Eight rangefinders stand in a circle on a small aircraft, and a ring from above has to hold them down by their ears. The ears' top faces are the datum, z 0, about the circle's centre. The rangefinders look out at 22.5° and every 45° on, and each needs a free gap 34.8 mm wide. Its ears lie 55.75 mm out and 19.2 mm either side. A 1.3 mm pin stands 1.5 mm out of each, and opposite pins are 118 mm apart, give or take 0.5 mm. The base has four tabs 12 mm wide, 49.5 mm out, on the axes, with pilot holes for 2.2 mm screws and tops at z -0.2. Outside the ears, the base ends at z -1.75. Twenty are needed a year, for indoor use.

The ring must press on sixteen ears and still drop over sixteen pins that are never quite in place. It is sintered in PA12, on its flat top face, with no mould to pay for.

The pin holes are 2.4 mm. Round a 1.3 mm pin that leaves 1.1 mm, more than the 0.5 mm of scatter. They cannot grow, since only 0.6 mm of wall lies between them and the rangefinder's gap. The four screw holes are 2.8 mm to allow for the same scatter, and the screws' heads still cover them.

A hoop 3.2 mm wide and 2.75 mm thick joins eight wedges that sit on the ears. Between the screws a rib hangs 3 mm below it and stiffens the span. The tabs lie 0.2 mm low, so the screws load the ears before the ring seats.

Outside the ears a skirt reaches down 1.45 mm and closes the joint to a 0.3 mm gap.

The part in CadQuery (millimetres):

```python
"""Upper ring. Clamps the rangefinders' ears; z = 0 is the face that bears on them."""

import math
import cadquery as cq

PLAY = 0.3  # a side, between printed pieces
SENSORS, SENSOR_R = 8, 56.5
SENSOR_BOARD = (31.2, 25.4, 1)
CARRIER_WALL = 1.2
CARRIER_W = SENSOR_BOARD[0] + 2 * (PLAY + CARRIER_WALL)
EAR_X, EAR, EAR_Z = 19.2, (5, 4.5, 4.5), -0.75
PIN_D = 1.8  # the pins' thick part, inside the ears; only their 1.3 mm tips reach this ring
RING_TURN = 180 / SENSORS
BEAM_H = 24
RING_IN = 50.5
RING_OUT = 65
RING_SEAM = 24.5
UPPER_RING_T = 2.75
UPPER_RING_W = 3.2
EAR_TOP = BEAM_H + EAR[1] / 2
RING_TAB, RING_SCREW_R = (11, 12), 49.5
RING_SCREW_HOLE = 2.8
UPPER_RIB = 3  # under the hoop, between the screws


def polar(r, angle):
    return r * math.cos(math.radians(angle)), r * math.sin(math.radians(angle))


def turned(x, y, angle):
    c, s = polar(1, angle)
    return x * c - y * s, x * s + y * c


def pair(x, y):
    return [(x, y), (x, -y)]


def saddles(inside, height):
    """The eight wedges between the rangefinders, outside an octagon."""
    carriers = (
        cq.Workplane("XY")
        .polarArray(SENSOR_R, RING_TURN, 360, SENSORS)
        .rect(20, CARRIER_W + 2 * PLAY)
        .extrude(height)
    )
    return (
        cq.Workplane("XY")
        .circle(RING_OUT)
        .polygon(SENSORS, 2 * inside / math.cos(math.radians(RING_TURN)))
        .extrude(height)
        .cut(carriers)
    )


def ear_pins():
    return [turned(x, y, RING_TURN * (2 * k + 1)) for k in range(SENSORS) for x, y in pair(SENSOR_R + EAR_Z, EAR_X)]


ring = (
    cq.Workplane("XY")
    .circle(RING_IN)
    .circle(RING_IN - UPPER_RING_W)
    .extrude(UPPER_RING_T)
    .union(saddles(RING_IN, UPPER_RING_T))
)
bridges = cq.Workplane("XY").polarArray(RING_IN + 2, 0, 360, SENSORS).rect(8, 7).extrude(UPPER_RING_T)
bosses = cq.Workplane("XY").polarArray(RING_SCREW_R, 0, 360, 4).circle(4.5).extrude(UPPER_RING_T)
screws = cq.Workplane("XY").polarArray(RING_SCREW_R, 0, 360, 4).circle(RING_SCREW_HOLE / 2).extrude(UPPER_RING_T)
pins = cq.Workplane("XY").pushPoints(ear_pins()).circle(PIN_D / 2 + PLAY).extrude(UPPER_RING_T)
ring = ring.union(bridges).union(bosses).cut(screws).cut(pins)

tabs = (
    cq.Workplane("XY")
    .polarArray(RING_SCREW_R, 0, 360, 4)
    .rect(RING_TAB[0], RING_TAB[1] + 4 * PLAY)
    .extrude(-UPPER_RIB)
)
rib = (
    cq.Workplane("XY")
    .circle(RING_IN - 2 * PLAY)
    .circle(RING_IN - UPPER_RING_W)
    .extrude(-UPPER_RIB)
    .cut(tabs)
)
ring = ring.union(rib).union(saddles(SENSOR_R + EAR_Z + EAR[2] / 2 + PLAY, RING_SEAM + PLAY - EAR_TOP))

result = ring
```
